Inside a robot's forearm, one plate carries the drives of a hollow lifting screw. Zero is the screw's axis; x points forward. The plate rests on four posts with M4 threads at (-41, -18), (-82, 38), (-139, 38) and (-135, -36). The first and third have seats for 6 mm dowel sleeves, 4 deep. The screw's nut has a 36 mm ring with a flange on top, four M3 on a 44 circle, and must line up with a second nut in the casting below; it pushes 300 N up or down. Two motors stand on top at (-52, 14) and (-108, 14), each on a sliding mount with M4 screws 4 behind its axis and 24.5 either side. Their pulleys, up to 29 mm across, hang below. A 22 mm bearing housing at (-81, -21) slides too, with M4 screws 15 either side and 12 toward -y. All three slide 3 mm each way along x. A hose post needs M4 at (-48, -26). The cover leaves 36 round the nose and 48 either side. 120 a year.

Everything hangs on one flat part, so screw, motors and bearing housing can be fitted on the bench. I laser-cut it from 8 mm 6061. The nut's seat and the sleeve seats are then cut in one set-up, because their positions put the two nuts in line.

One sleeve sits in a round seat. The far one sits in a slot 1 mm longer, along the line between them, so it stops rotation without fighting the first over spacing.

The openings for the motors are slots 33 wide, so a pulley passes through and slides 3 mm each way; the bearing housing's slot is 22.4.

The nut overhangs the nearest post by 41 mm, so 300 N bends the plate there with 12.3 N m. Beside the motor's slot about 38 mm of width is left, which makes 12,300 / (38 x 8² / 6) = 30 MPa. The front edge follows the nut's flange, inside the cover.

The part in OpenSCAD (millimetres):

```openscad
// Drive plate. The screw's axis, the brief's zero, stands here at x = 325, y = 0; the plate's underside is z = 192.

$fn = 96;
eps = 0.01;

CLEAR_4 = 4.5;
ARM_2 = 325;
FORE_POSTS = [[284, -18], [243, 38], [186, 38], [190, -36]];
SLEEVE_D = 6;
SLEEVE_SEAT = 4;
HOSE_POST_AT = [277, -26];
DOWEL_SLOT = 1;
NUT_RING = 36;
NUT_FLANGE = 52;
NUT_PCD = 44;
DRIVE_PLATE_Z = 192;
DRIVE_PLATE_T = 8;
DRIVE_PLATE_OUTLINE = [[178, 45], [182, -44], [268, -43], [298, -26], [310, -16], [310, 16], [298, 28], [276, 44]];
CORNER_R = 4.5;
MOTOR_PLATE_SCREWS = [-4, 24.5];
TENSION = 6;
J3_MOTOR_AT = [273, 14];
J4_MOTOR_AT = [217, 14];
IDLER_AT = [244, -21];
QUILL_AT = [ARM_2, 0];
IDLER_D = 22;
IDLER_EAR = [15, -12];

MOTOR_PLATES = [J3_MOTOR_AT, J4_MOTOR_AT];
SLEEVE_LINE = atan2(FORE_POSTS[2][1] - FORE_POSTS[0][1], FORE_POSTS[2][0] - FORE_POSTS[0][0]);

module holes(places, d) {
    for (p = places) translate(p) circle(d = d);
}

// A slot along x; length is between its centres.
module slot(length, d) {
    hull()
        for (s = [-1, 1]) translate([s * length / 2, 0]) circle(d = d);
}

module outline() {
    // the inner corners, where the flange meets the plate
    offset(r = -CORNER_R) offset(delta = CORNER_R)
        union() {
            // the outer corners
            offset(r = CORNER_R) offset(delta = -CORNER_R)
                polygon(DRIVE_PLATE_OUTLINE);
            translate(QUILL_AT) circle(r = NUT_FLANGE / 2 + 0.5);
        }
}

module plan() {
    difference() {
        outline();
        holes([QUILL_AT], NUT_RING);
        for (at = MOTOR_PLATES) translate(at) slot(TENSION, 33);
        translate(IDLER_AT) slot(TENSION, IDLER_D + 0.4);
        holes(FORE_POSTS, CLEAR_4);
        holes([for (at = MOTOR_PLATES, s = [-1, 1])
            at + [MOTOR_PLATE_SCREWS[0], s * MOTOR_PLATE_SCREWS[1]]], 4);
        holes([for (s = [-1, 1]) IDLER_AT + [s * IDLER_EAR[0], IDLER_EAR[1]]], 4);
        holes([HOSE_POST_AT], 4);
        holes([for (a = [45 : 90 : 315]) QUILL_AT + NUT_PCD / 2 * [cos(a), sin(a)]], 3);
    }
}

module sleeve_seats() {
    holes([FORE_POSTS[0]], SLEEVE_D);
    // the far sleeve only keeps the plate from turning
    translate(FORE_POSTS[2]) rotate(SLEEVE_LINE) slot(DOWEL_SLOT, SLEEVE_D);
}

translate([0, 0, DRIVE_PLATE_Z])
    difference() {
        linear_extrude(DRIVE_PLATE_T) plan();
        translate([0, 0, -eps]) linear_extrude(SLEEVE_SEAT + eps) sleeve_seats();
    }
```
